Design the front wall and top deck of a sealing machine's cabinet; 300 a year. Datums: x from the centreline, y back from the front face, z from the hall floor.

The cabinet runs from z 125 to 820, between side sheets 507.6 mm apart. The door is 417 x 548 mm, centred at z 446, with 2 mm of gap. Its hinges are welded on beside it, at x 209.5.

Frame tubes, 50 mm wide, lie under the deck along both sides. Two cross tubes on the deck, at y 260 and 420, bear on them with up to 4 kN together. Behind y 541 the deck continues to y 601, between uprights 407.6 mm apart.

Through or on the deck:
- turning hub, 62 mm, at y 86
- M5 screws from above at (0, 138), (153, 39.6), (153, 130.6) and (115, 186.6)
- M12 sensor at (65, 198.6)
- cable grommet for a 14 mm hole at (178, 20)

Wall and deck are one sheet with a single fold along the cabinet's upper front edge. That saves a long visible weld, and the fold stiffens both faces.

The 4 kN hardly bends the deck, as the cross tubes carry it across to the frame tubes and mainly squeeze the sheet there. So 1.2 mm DC01 is enough. It is laser-cut, which puts every hole in place in one go, then folded, welded in and powder coated with the body.

The door opening is 421 x 552 mm. It leaves 43 mm of sheet at each side, and the hinges are welded to one of these strips.

The hub's hole is 66 mm, 2 mm clear all round. An M5 screw would find only 1.5 turns in this sheet, so four 6.4 mm holes take press-in nuts from below. The sensor gets 12.5 mm and the grommet 14 mm.

Behind y 541 the deck narrows to a 406.6 mm tongue, which passes between the uprights with 0.5 mm at each side.

The part in CadQuery (millimetres):

```python
"""Front. The cabinet's front with the door opening, folded over into the deck."""

import math
import cadquery as cq

WIDTH = 510
SKIN, BEND_R = 1.2, 1.2  # sheet of the skin and its inner bend radius
Z_BASE = 125  # underside of the body
Z_DECK = 820  # top of the cabinet
Y_COLUMN = 540
RECESS_D = 60
X_IN = WIDTH / 2 - SKIN  # inner face of a side
Y_POST = Y_COLUMN + SKIN  # front of the uprights
Y_RECESS = Y_COLUMN + RECESS_D
TUBE_W = 50
X_SPAN = X_IN - TUBE_W
SKIN_GAP, SKIN_ROOM = 0.5, 2  # of the skin: to the frame, and round what passes through it
DOOR_W, DOOR_H, DOOR_GAP, Z_DOOR = 417, 548, 2, 446
OPENING_W, OPENING_H = DOOR_W + 2 * DOOR_GAP, DOOR_H + 2 * DOOR_GAP
Y_TABLE = 86
STATIONS = 3
DISC_D = 200
NOTCH_DROP = 8
HUB_D = 62
ROLLER_D = 30
ARM_ROLLER = 75
ARM_SWING = math.degrees(math.asin(NOTCH_DROP / ARM_ROLLER))
X_PIVOT, Y_PIVOT = (DISC_D + ROLLER_D) / 2, Y_TABLE + ARM_ROLLER * math.cos(math.radians(ARM_SWING))
DETENT_SLOTS = [(38, -121), (38, -30), (0, 26)]
DECK_GROMMET = (178, 20)
DRAG_ARM = 52
MAGNET_PCD = 260
SENSOR_HOLE = 12.5
GROMMET_HOLE = 14
CLINCH = {4: (5.4, 7.9, 2), 5: (6.4, 8.7, 2), 6: (8.7, 11, 4)}  # hole, body, height


def deck_nuts():
    return [(X_PIVOT + x, Y_PIVOT + y) for x, y in DETENT_SLOTS] + [(0, Y_TABLE + DRAG_ARM)]


SENSOR_TURN = math.radians(180 / STATIONS)
SENSOR_AT = (MAGNET_PCD / 2 * math.cos(SENSOR_TURN), Y_TABLE + MAGNET_PCD / 2 * math.sin(SENSOR_TURN))

BEND = BEND_R + SKIN  # outer bend radius

front = (
    cq.Workplane("YZ")
    .moveTo(Y_POST, Z_DECK)
    .lineTo(BEND, Z_DECK)
    .tangentArcPoint((0, Z_DECK - BEND), relative=False)
    .lineTo(0, Z_BASE)
    .lineTo(SKIN, Z_BASE)
    .lineTo(SKIN, Z_DECK - BEND)
    .tangentArcPoint((BEND, Z_DECK - SKIN), relative=False)
    .lineTo(Y_POST, Z_DECK - SKIN)
    .close()
    .extrude(X_IN, both=True)
)

# floor of the recess
recess_floor = cq.Workplane("XY", origin=(0, Y_POST, Z_DECK - SKIN)).box(
    2 * (X_SPAN - SKIN_GAP), Y_RECESS + SKIN - Y_POST, SKIN, centered=(True, False, False)
)
front = front.union(recess_floor)

# door opening
opening = cq.Workplane("XZ").center(0, Z_DOOR).rect(OPENING_W, OPENING_H).extrude(-SKIN)
front = front.cut(opening)

# holes in the deck
front = (
    front.copyWorkplane(cq.Workplane("XY", origin=(0, 0, Z_DECK)))
    .pushPoints([(0, Y_TABLE)])
    .hole(HUB_D + 2 * SKIN_ROOM)
    .pushPoints(deck_nuts())
    .hole(CLINCH[5][0])
    .pushPoints([DECK_GROMMET])
    .hole(GROMMET_HOLE)
    .pushPoints([SENSOR_AT])
    .hole(SENSOR_HOLE)
)

result = front
```
